- Holds a control board upright on the steel body of a flow controller.
- Datum: the body's top face, midway between two M3 tapped holes, 16 apart and threaded 5 deep.
- Board: 41 wide, 88 high, 1.6 thick. Its back face is parallel to the line of holes and 3 from it; its lower edge is at 10.6. Two M3 screws go through it, 32 apart, at height 17.6.
- Beside it: on the board's side, a sensor base 6 high starts 3.15 from the line of holes. On the other side the cover is 6.35 away.
- Loads: the board's weight and light handling. The cable connector is held by the cover.
- Dry air, 0 to 50 °C.
- 3,000 a year.

This is a length of flat aluminium bar, sawn to 41, milled to height and drilled. Bar needs no tool and no bend, and its faces are square enough to stand a board on.

The section is 6 x 21. Bar isn't stocked 21 wide, so 6 x 25 is milled down to it on one edge. With 6 of thickness centred on the body's screws, one face lies exactly where the board's back must be and clears the sensor base by 0.15. At 21 high it backs the lowest 10.4 of the board.

Two 3.4 holes run down through the full height for the screws into the body, with 1.3 of wall on each side. Two M3 threaded holes, 3.0 across, cross the bar at height 17.6 for the board's screws. The two pairs are 16 and 32 apart, so each cross hole passes 8 from the nearest vertical one.

The part in OpenSCAD (millimetres):

```openscad
// Board rail.

$fn = 96;

HEIGHT = 25.4;
M3_CLEAR = 3.4;
BOARD_W = 41;
BOARD_Z = 36;
BOARD_PITCH = 32;
BOARD_EDGE = 7;
RAIL_T = 6;
RAIL_H = 21;
RAIL_PITCH = 16;

eps = 0.1;

difference() {
    translate([-RAIL_T / 2, -BOARD_W / 2, 0])
        cube([RAIL_T, BOARD_W, RAIL_H]);

    for (y = [-RAIL_PITCH / 2, RAIL_PITCH / 2])
        translate([0, y, -eps])
            cylinder(d = M3_CLEAR, h = RAIL_H + 2 * eps);

    for (y = [-BOARD_PITCH / 2, BOARD_PITCH / 2])
        translate([0, y, BOARD_Z + BOARD_EDGE - HEIGHT])
            rotate([90, 0, 90])
                cylinder(d = 3, h = RAIL_T + 2 * eps, center = true);
}
```
